This plate closes the front of a benchtop wire cutter and carries all its mechanisms. 500 a year; dry workshop; wire pulls reach 80 N. Case front: 390 wide, z 20–215. Datum: x from the centre, z from the bench, mm.

Case: M5 (0/±142,30/204); from behind M4 (±185,157/187), dowels Ø4 (±70,30). Pillars: M5 (±145,166).

Feed units behind: shafts Ø10 (±66,82), (±66,106.5–113.5); M4 (±59,63), (±93,53/137); dowels Ø4 (±54,53), (±93,127). Thumbwheels Ø44×6.5, axis 16.5 behind the front face, slide 3.5 about (±107,149). Knob bushes Ø10 (±79,180); a Ø3 pin at radius 8.5 turns 120° clockwise from the bottom, seen from the front.

Cutter in front, its drive behind: pilots Ø27 (−25,160), M5 (−31.5,197), (−24,122.5), (−25,137/183).

Tube pivot: pilot Ø20 (45,96), M4 (45,76/116). Solenoid: M3 (0/18,97/125). Stop: M3 (−7,41.5/55). Inlet guide: M4 (99.5,89.5/102.5). Straightener: M4, spigots Ø6 (164/179,85.5). Air: M5 (6,140). Spare, for attachments: M3 (−138,81), (−32,90), (−8,116), and in the top edge at x −126, −102, 92 and 116.

Everything here depends on bores that agree with each other, so one flat plate takes them all. I use S235, laser cut to 386 × 188 mm and zinc plated, with the bores and dowel holes finished after that in one set-up. A coat of 8 µm would close a finished hole by 0.016 mm, and the fits work with only 0.02 mm.

It is 8 mm thick. Cutter and drive then enter the same 27 mm bore from both sides, which lines up their shafts. The M4 threads for case sides and feed units are blind from behind: 5.1 mm of thread and a drill to 6.5 mm leave the front unbroken. M5 heads sink 5 mm into counterbores.

The lower shafts pass 13 mm holes. The upper ones pass slots 13 mm wide and 21 mm high, which leave at least 1.5 mm round a 10 mm shaft over its 7 mm of travel. The thumbwheels come through windows of 11 × 42 mm. For each knob's pin, a curved groove 3.5 mm deep in the back ends the turn at both ends, so no separate stops are needed.

CAD program (CadQuery, mm):

```python
"""Front plate. Carries every mechanism."""

from math import copysign, cos, radians, sin
import cadquery as cq

PITCH = {3: 0.5, 4: 0.7, 5: 0.8, 6: 1}
CLEARANCE = {3: 3.4, 4: 4.5, 5: 5.5, 6: 6.6}
COUNTERBORE = {3: 6, 4: 7.5, 5: 9}
HEAD_SEAT = {3: 3.5, 4: 4.5, 5: 5}  # depths of the counterbores
DOWEL_D, DOWEL_L = 4, 12
PIN_FIT = 0.02
LEAD_IN = 0.3
WIRE_Z = 96
CASE_W = 390
FOOT_H = 20
PLATE_W, PLATE_T, PLATE_BOTTOM, PLATE_TOP = 386, 8, 22, 210
SCREW_INSET, BROW_SCREW_Z = 10, 204
SILL_Z, REAR_SCREW_X = FOOT_H + SCREW_INSET, CASE_W / 2 - SCREW_INSET
SILL_SCREWS = [(x, SILL_Z) for x in (-142, 0, 142)]
BROW_SCREWS = [(x, BROW_SCREW_Z) for x, _ in SILL_SCREWS]
SILL_DOWELS, SILL_DOWEL_L = [(x, SILL_Z) for x in (-70, 70)], 10  # carry the front plate while it is screwed on
SIDE_SCREWS = [(x, z) for x in (-REAR_SCREW_X, REAR_SCREW_X) for z in (157, 187)]  # tie the sides to the back of the front plate
FEED_X, FEED_Z = 66, WIRE_Z - 1  # the thickest wire, 4.2 across, runs straight from the lower roller into the guide tube
ROLLER_D = 24
LOWER_Z = -13
LEAST_GAP = 0.5
LIFT = 7
UPPER_Z = LOWER_Z + ROLLER_D + LEAST_GAP
SHAFT_WINDOW = 13
POST_IN = 20
POST_OUT = 34
POST_MID = (POST_IN + POST_OUT) / 2
FRAME_SCREWS, FRAME_DOWELS = [(-7, -32), (POST_MID, -42), (POST_MID, 42)], [(-12, -42), (POST_MID, 32)]
FRAME_THREAD_L, FRAME_DOWEL_SEAT = 5.1, 8
KNOB_AT = (13, 85)
KNOB_TURN = 120
CAM_BUSH_D = 10
CAM_STOP_R = 8.5
CAM_PIN_D = 3
CAM_STOP_DEPTH = 3.5
GAP_Z = 54
WHEEL_X = 41
WHEEL_SLOT = (11, 42)
CUT_X = -42
CRANK_AT = (17, 64)
CUTTER_SCREWS = [(10.5, 101), (18, 26.5)]
CRANK_X = CUT_X + CRANK_AT[0]
CRANK_Z = WIRE_Z + CRANK_AT[1]
PILOT_D = 27
DRIVE_SCREW_Z = 23
LONG_PILLARS = [(-145, 166), (145, 166)]
TUBE_X = 45
BOSS_PILOT_D = 20
BOSS_SCREW_Z = 20
LEVER_END = (-36, -28)
SOLENOID_BOTTOM = -5
SOLENOID_X = TUBE_X + LEVER_END[0]
SOLENOID_HOLES = [(x, z) for x in (-9, 9) for z in (6, 34)]
SOLENOID_SCREWS = [(SOLENOID_X + x, WIRE_Z + SOLENOID_BOTTOM + z) for x, z in SOLENOID_HOLES]
STOP_SCREWS = [(-7, 41.5), (-7, 55)]
INLET_X = 89
INLET_SCREWS = [(10.5, -6.5), (10.5, 6.5)]
NOZZLE_AT = (6, 140)
SPARE_FACE_HOLES, SPARE_EDGE_HOLES = [(-138, 81), (-32, 90), (-8, 116)], (-126, -102, 92, 116)
LOWER_BAR_Z = -10.5
BAR_POST_X = (164, 179)
BAR_SPIGOT_D = 6
BAR_SPIGOT_SEAT = 2.4


def across(y):
    """The plane of x and z at this y; it faces the operator."""
    return cq.Workplane("XZ", origin=(0, y, 0))


def level(z):
    return cq.Workplane("XY", origin=(0, 0, z))


def polar(radius, angle):
    return radius * cos(radians(angle)), radius * sin(radians(angle))


def arc_slot(plane, centre, radius, start, turn, width):
    """A closed slot of this width along an arc."""
    inner, outer = radius - width / 2, radius + width / 2
    middle, end = start + turn / 2, start + turn
    return (
        plane.center(*centre)
        .moveTo(*polar(outer, start))
        .threePointArc(polar(outer, middle), polar(outer, end))
        .tangentArcPoint(polar(inner, end), relative=False)
        .threePointArc(polar(inner, middle), polar(inner, start))
        .tangentArcPoint(polar(outer, start), relative=False)
        .close()
    )


def drill(part, plane, points, d, depth):
    """Holes into the face that the plane lies on; a negative depth, into a face that looks the other way."""
    return part.cut(plane.pushPoints(points).circle(d / 2).extrude(-depth))


def tap(part, plane, points, d, depth):
    """Blind threads, with the tap drill two pitches deeper."""
    part = drill(part, plane, points, d, depth)
    return drill(part, plane, points, d - PITCH[d], depth + copysign(2 * PITCH[d], depth))


def counterbore(part, plane, points, d, depth):
    part = drill(part, plane, points, CLEARANCE[d], depth)
    return drill(part, plane, points, COUNTERBORE[d], HEAD_SEAT[d])


def lead_in(part, plane, points, d, way=1):
    """Chamfers the mouths of holes; way is -1 in a face that looks the other way."""
    cone = cq.Solid.makeCone(
        d / 2 + LEAD_IN, d / 2 - LEAD_IN, 2 * LEAD_IN, cq.Vector(0, 0, 0), cq.Vector(0, 0, -way)
    )
    return part.cut(plane.pushPoints(points).eachpoint(lambda loc: cone.moved(loc), True))


def bore(part, plane, points, d, length):
    """Reamed or bored through, with a lead-in at each end."""
    part = drill(part, plane, points, d, length)
    part = lead_in(part, plane, points, d)
    return lead_in(part, plane.workplane(offset=-length), points, d, -1)


def ream(part, plane, points, d, depth):
    """Blind seats, with the drill a little deeper."""
    way = 1 if depth > 0 else -1
    part = drill(part, plane, points, d, depth)
    part = drill(part, plane, points, round(d - 0.2, 1), depth + 0.6 * way)
    return lead_in(part, plane, points, d, way)


def about(centre, points):
    return [(centre[0] + u, centre[1] + v) for u, v in points]


def on_plate(hand, points):
    """Places in a feed unit's frame, as x and z of the machine."""
    return [(hand * (FEED_X + x), FEED_Z + z) for x, z in points]


face, back, posts = across(0), across(PLATE_T), [(x, WIRE_Z + LOWER_BAR_Z) for x in BAR_POST_X]
part = (
    face.center(0, (PLATE_BOTTOM + PLATE_TOP) / 2)
    .rect(PLATE_W, PLATE_TOP - PLATE_BOTTOM)
    .extrude(-PLATE_T)
    .edges("|Y")
    .fillet(1)
)
part = counterbore(part, face, SILL_SCREWS + BROW_SCREWS + LONG_PILLARS, 5, PLATE_T)
part = tap(part, back, SIDE_SCREWS, 4, -FRAME_THREAD_L)
part = ream(part, back, SILL_DOWELS, DOWEL_D - PIN_FIT, -SILL_DOWEL_L / 2)
for hand in (1, -1):
    (lower, upper, wheel, knob) = on_plate(hand, [(0, LOWER_Z), (0, UPPER_Z + LIFT / 2), (WHEEL_X, GAP_Z), KNOB_AT])
    part = part.cut(face.center(*upper).slot2D(LIFT + 1 + SHAFT_WINDOW, SHAFT_WINDOW, 90).extrude(-PLATE_T))
    part = part.cut(face.center(*wheel).rect(*WHEEL_SLOT).extrude(-PLATE_T).edges("|Y").fillet(1.5))
    part = drill(part, face, [lower], SHAFT_WINDOW, PLATE_T)
    part = bore(part, face, [knob], CAM_BUSH_D, PLATE_T)
    # the groove that ends the lift knob's turn, and the feed unit's seat
    part = part.cut(arc_slot(back, knob, CAM_STOP_R, 270, -KNOB_TURN, CAM_PIN_D + 0.2).extrude(CAM_STOP_DEPTH))
    part = tap(part, back, on_plate(hand, FRAME_SCREWS), 4, -FRAME_THREAD_L)
    part = ream(part, back, on_plate(hand, FRAME_DOWELS), DOWEL_D, FRAME_DOWEL_SEAT - DOWEL_L - 1)
# cutter: pilot bore, its two screws, and those of the drive behind it
part = bore(part, face, [(CRANK_X, CRANK_Z)], PILOT_D, PLATE_T)
part = drill(part, face, [(CUT_X + x, WIRE_Z + z) for x, z in CUTTER_SCREWS], 5, PLATE_T)
part = drill(part, face, [(CRANK_X, CRANK_Z + side * DRIVE_SCREW_Z) for side in (-1, 1)], 5, PLATE_T)
# guide tube, its solenoid and stop
part = bore(part, face, [(TUBE_X, WIRE_Z)], BOSS_PILOT_D, PLATE_T)
part = drill(part, face, [(TUBE_X, WIRE_Z + side * BOSS_SCREW_Z) for side in (-1, 1)], 4, PLATE_T)
part = counterbore(part, face, SOLENOID_SCREWS, 3, PLATE_T)
part = drill(part, face, STOP_SCREWS + SPARE_FACE_HOLES, 3, PLATE_T)
# inlet guide, straightener and the M5 air port
part = drill(part, face, about((INLET_X, WIRE_Z), INLET_SCREWS) + posts, 4, PLATE_T)
part = drill(part, face, posts, BAR_SPIGOT_D, BAR_SPIGOT_SEAT)
part = drill(part, face, [NOZZLE_AT], 5, PLATE_T)
part = tap(part, level(PLATE_TOP), [(x, PLATE_T / 2) for x in SPARE_EDGE_HOLES], 3, 7)

result = part
```
